- Spreads the force of the screws that hold a robot's forearm to its reducer.
- Datum: the forearm's turning axis.
- Screws: ten M4 × 20 on a 40 mm circle, heads 7 mm across, each tightened to about 4 kN (assumed). The reducer's threads are 9.5 mm deep.
- Forearm: a cast aluminium wall 10 mm thick, with a Ø50 spot face for this piece.
- In the middle a Ø20 cable tube stands 13 mm out of the reducer's face; it must stay free.
- The piece is brought in through a Ø52 hole that narrows to Ø50 at its inner end.
- Tilting load on the joint: 105 N m, reversing.
- Enclosed and dry; 400 a year.

A bare M4 head bears on π/4 × (7² − 4.5²) = 23 mm². At 4 kN that is 177 MPa, enough for cast aluminium to creep and the screw to loosen. The tilt adds 105 / (10 × 0.020 / 2) = 1,050 N to the worst screw, so the preload has to last.

A flat S235 ring shares the force. Its net area is about 1,350 mm², so ten screws press the casting at 30 MPa on average. It is laser cut from 3 mm sheet, with no machining, and zinc plated.

The thickness leaves the screws 20 − 10 − 3 = 7 mm of thread in the reducer. The outside is 49 mm, which passes the access hole and drops into the spot face. The bore is 22 mm, 1 mm clear of the cable tube all round, and the tube ends flush with the ring.

The part in CadQuery (millimetres):

```python
"""Clamp ring."""

import cadquery as cq

CLEARANCE = {2.5: 2.9, 3: 3.4, 4: 4.5, 5: 5.5, 6: 6.6, 8: 9}
J4_UNIT = dict(out_bolts=(40, 10, 4))
CLAMP_RING = dict(outer=49, bore=22, t=3)  # under the reducer's output screws; its seat is spot faced through the hole that the ring is brought in by

pcd, count, screw = J4_UNIT["out_bolts"]

result = (
    cq.Workplane("XY")
    .circle(CLAMP_RING["outer"] / 2)
    .circle(CLAMP_RING["bore"] / 2)
    .extrude(CLAMP_RING["t"])
    .faces(">Z")
    .workplane(origin=(0, 0, 0))
    .polarArray(pcd / 2, 180 / count, 360, count)
    .hole(CLEARANCE[screw])
)
```
